This is the middle lever of a robot thumb, 120 a year. Positions are s along the thumb from its swing axis and z from the hand's wrist face. It turns on a 2 mm pin at s 63, z 55.3, between root cheeks 8 mm apart, and carries the thumb's end segment on another at s 87.5, z 46, in a fork of the same gap. A link 1.5 mm thick in the middle plane pushes it at s 60.9, z 48.8 with up to 290 N; a second link runs on the same 2 mm pin beside the bone, from 2.35 mm off the middle plane outward. A third link, 4 mm wide, passes the bone's other side at the same distance; with the thumb straight it runs from the root at s 66.9, z 52.9 to the end segment at s 88.4, z 50.4. An outer cover rests on the bone's underside at s 76, z 40 and is to be held there. The end segment takes 10 N about 41 mm beyond the first pivot. Both pivots must turn freely for years with grease only.

The bone is a bell crank: force comes in below the first pivot and leaves at the thumb's end. It is milled from aluminium 7075-T6, outline first.

Its web is 4.5 mm wide, so it stays 0.1 mm clear of the links on both sides. At the two pivots round hubs widen it to 7.9 mm, which fills the 8 mm forks and keeps the thumb from tilting. Each hub takes two pressed bronze bushes in a 3 mm bore, since aluminium shouldn't run on a steel pin.

A 1.7 mm slit takes the driving link and leaves cheeks of 1.4 mm. With 290 N from this link alone, the pin presses on them with 290/(2 × 2 × 1.4) = 52 MPa. The pin is tight in one cheek and slides through the other.

The underside drops to a flat at z 40, with an M2 thread, where the cover is seated and screwed on.

CAD program (CadQuery, mm):

```python
"""Thumb middle bone."""

import math
import cadquery as cq


def polar(centre, radius, angle):
    return (centre[0] + radius * math.cos(math.radians(angle)), centre[1] + radius * math.sin(math.radians(angle)))


PIN = 2
PRESS = -0.01
SLIP = 0.01
PIN_MOUTH = 2.3
PIVOT_BUSH_D = 3
SLIT = 1.7
EYE = 2
TAP_DRILL = {1.6: 1.25, 1.7: 1.3, 2: 1.6, 3: 2.5, 4: 3}
TAP_DEPTH = {1.6: 4.6, 2: 4, 3: 6}
DRILL_PAST = 1
BEND = (63, 55.3)
THUMB_END = (87.5, 46)
BEND_CRANK_R = 6.8
BEND_CRANK = polar(BEND, BEND_CRANK_R, -108)
BEND_SLIT_FLOOR = BEND_CRANK[0] + 2.5
BEND_SLIT_TOP = BEND[1] - 2.4
SPINE_W = 4.5
CHEEK_GAP = 8
HUB_D = 4.4
HUB_W = CHEEK_GAP - 0.1
THUMB_SADDLE = (76, 40)  # where the sleeve is screwed to the middle bone


def belt(plane, discs):
    """The outline of a belt, led anticlockwise round discs (u, v, radius); a negative radius is an inside corner."""
    spans = []
    for (u, v, r), (p, q, t) in zip(discs, discs[1:] + discs[:1]):
        heading = math.degrees(math.atan2(q - v, p - u) - math.asin((t - r) / math.hypot(p - u, q - v)))
        spans.append((polar((u, v), r, heading - 90), polar((p, q), t, heading - 90)))
    sketch = cq.Workplane(plane).moveTo(*spans[0][0])
    for (_, end), following in zip(spans, spans[1:] + spans[:1]):
        sketch = sketch.lineTo(*end).tangentArcPoint(following[0], relative=False)
    return sketch.close()


s, z = THUMB_SADDLE
side_view = [(*BEND_CRANK, EYE), (68.5, 45.3, -2), (s - 2.5, z + 1, 1), (s + 2.5, z + 1, 1), (*THUMB_END, 2.3), (84.6, 50.2, -1.7), (*BEND, 2.4)]
bone = belt("XZ", side_view).extrude(SPINE_W / 2, both=True)

hubs = cq.Workplane("XZ").pushPoints([BEND, THUMB_END]).circle(HUB_D / 2).extrude(HUB_W / 2, both=True)
bone = bone.union(hubs)

slit = (
    cq.Workplane("YZ", origin=(BEND_SLIT_FLOOR, 0, 0))
    .center(0, (40 + BEND_SLIT_TOP) / 2)
    .rect(SLIT, BEND_SLIT_TOP - 40)
    .extrude(-8)
    .edges("|X")
    .fillet(0.8)
)
bone = bone.cut(slit)

bone = (
    bone.copyWorkplane(cq.Workplane("XZ", origin=(0, -HUB_W / 2, 0)))
    .pushPoints([BEND, THUMB_END])
    .hole(PIVOT_BUSH_D)
)

# The pin slides through the front cheek and the joint, and is tight in the cheek behind it.
front = cq.Workplane("XZ", origin=(0, -SPINE_W / 2, 0))
bone = bone.copyWorkplane(front).pushPoints([BEND_CRANK]).hole(PIN + PRESS)
bone = bone.copyWorkplane(front).pushPoints([BEND_CRANK]).cskHole(PIN + SLIP, PIN_MOUTH, 90, depth=SPINE_W / 2)

bone = (
    bone.copyWorkplane(cq.Workplane("YX", origin=(s, 0, z)))
    .pushPoints([(0, 0)])
    .cboreHole(TAP_DRILL[2], 2, TAP_DEPTH[2], depth=TAP_DEPTH[2] + DRILL_PAST)
)

result = bone
```
